- Job: the glowing ring of a robot's eye, lit from behind by diodes. It must spread their light and hide them.
- Needed: 24,000 a year.
- Datum: the eye's axis, with distances measured outward from the head's centre. The head is a ball of radius 45 whose centre lies 2 mm below this axis.
- Opening in the head: 27.6 across.
- Diode board: a disc 30 across, glued on behind, its front at 35.
- Ribs in the head hold ring and board together between 33.65 and 36.85, from 13.9 mm off the axis outward. The lower front rib is 1.2 thick and can stop the ring from turning.
- A black disc, 18.9 across and 1.3 thick, is glued into the middle of the front.
- No load but handling.

Milky polycarbonate passes the light and scatters it, and a polished mould gives the gloss. The front follows the head's curve and stands 0.6 mm proud of it.

Behind, the ring is hollowed into a cup 23.6 mm across, which gives the diodes room. The lit skin is 2.4 mm thick. Under the black disc it is 1.3, because a pocket 19.2 across and 1.1 deep takes that disc.

A flange of 30 mm, 1.5 thick, lies with the 1 mm board between the head's ribs: 2.5 mm in a gap of 3.2, so the seam can close without squeezing them. The flange also takes the gate, out of sight. Two small keys stand astride the lower rib, 1.8 mm apart, and stop the ring from turning. That matters because the front is not symmetrical: the ball's centre lies 2 mm below the eye's axis.

CAD program (CadQuery, mm):

```python
"""Eye ring."""

import math
import cadquery as cq

CORE_DRAFT = 0.6
PLAY = 0.1
HEAD_R = 45
EYE_UP = 2
EYE_D = 27.4
PUPIL_D = 19
EYE_BACK = 35
EYE_FLANGE = 30


def post(root, tip, d, draft=CORE_DRAFT):
    """A round post or core pin, d across at its tip."""
    height = abs(tip - root)
    foot_r = d / 2 + height * math.tan(math.radians(draft))
    return cq.Workplane(obj=cq.Solid.makeCone(foot_r, d / 2, height, cq.Vector(0, 0, root), cq.Vector(0, 0, tip - root)))


def eye_ball(r):
    """A ball about the eye's centre, with its poles and seam clear of the ring."""
    return cq.Workplane("YZ", origin=(0, -EYE_UP, 0)).sphere(r)


ring = post(EYE_BACK, HEAD_R + 2, EYE_D - 0.2).union(post(EYE_BACK, EYE_BACK + 1.5, EYE_FLANGE))

# keys astride the head's lower front rib
key_in, key_out = 0.6 - EYE_D / 2, 0.2 - EYE_FLANGE / 2
more = 2.5 * math.tan(math.radians(CORE_DRAFT))
keys = (
    cq.Workplane("XY", origin=(0, 0, EYE_BACK + 1))
    .pushPoints([(x, (key_in + key_out) / 2) for x in (1.4, -1.4)])
    .rect(1 + 2 * more, key_in - key_out + 2 * more)
    .extrude(2.5, taper=CORE_DRAFT)
)
ring = ring.union(keys).intersect(eye_ball(HEAD_R + 0.6))

hollow = post(EYE_BACK - 1, HEAD_R, EYE_D - 3.8).intersect(eye_ball(HEAD_R - 1.8))
pupil = post(HEAD_R + 2, 40, PUPIL_D + 2 * PLAY).cut(eye_ball(HEAD_R - 0.5))

result = ring.cut(hollow).cut(pupil)
```
